Please design the cover for the switch bay under a slit valve's actuator. It keeps fingers and loose objects off two reed switches, which read a piston magnet, and off their wires. It comes off when the switches are reset.

The housing has a rebate for it, 80 x 153 mm with 5.5 mm corner radii and 3.5 mm deep. From the rebate's centre, M3 threaded holes lie at 35 mm to each side and 71.5 mm to front and rear. The bay's opening inside the rebate is 76 mm wide and runs from 66.5 mm in front of centre to 68.5 mm behind; a 44 mm wide part of it reaches 5 mm further forward.

Nothing may stand out past the housing's underside, screw heads included. The bay is in room air at up to 60 °C and needs no seal. Volume is 400 a year.

A flat plate does this job, laser cut from 5052-H32 sheet and anodised. Aluminium is non-magnetic, so it leaves the field at the reed switches alone, and at 400 a year a cut blank needs no tool.

The rebate's depth limits the thickness. An M3 button head is 1.65 mm high, which leaves 1.85 mm for the sheet. At 1.5 mm the heads end 0.35 mm inside the housing's underside; 2 mm sheet would push them out by 0.15 mm.

The outline is 79.4 x 152.4 mm, 0.3 mm smaller than the rebate on every side, so the lid drops in and lifts out freely. It still rests on 1.7 mm of ledge along each long side. Four 3.4 mm holes give the M3 screws 0.2 mm all round.

The part in build123d (millimetres):

```python
"""Lid."""

from build123d import *

pocket_r = 5.5
rebate_w = 80
rebate_y = (63, 216)
lid_t = 1.5
lid_gap = 0.3
lid_screws = [(x, y) for x in (-35, 35) for y in (68, 211)]
small_clear = 3.4


def holes(plane, places, d, depth):
    """Round holes from a plane; a negative depth goes against its normal."""
    with BuildPart(mode=Mode.PRIVATE) as tool:
        with BuildSketch(plane):
            with Locations(*places):
                Circle(d / 2)
        extrude(amount=depth)
    add(tool.part, mode=Mode.SUBTRACT)


lid_y = sum(rebate_y) / 2

with BuildPart() as lid:
    with BuildSketch():
        RectangleRounded(rebate_w - 2 * lid_gap, rebate_y[1] - rebate_y[0] - 2 * lid_gap, pocket_r)
    extrude(amount=lid_t)
    holes(Plane.XY, [(x, y - lid_y) for x, y in lid_screws], small_clear, lid_t)

result = lid.part
```
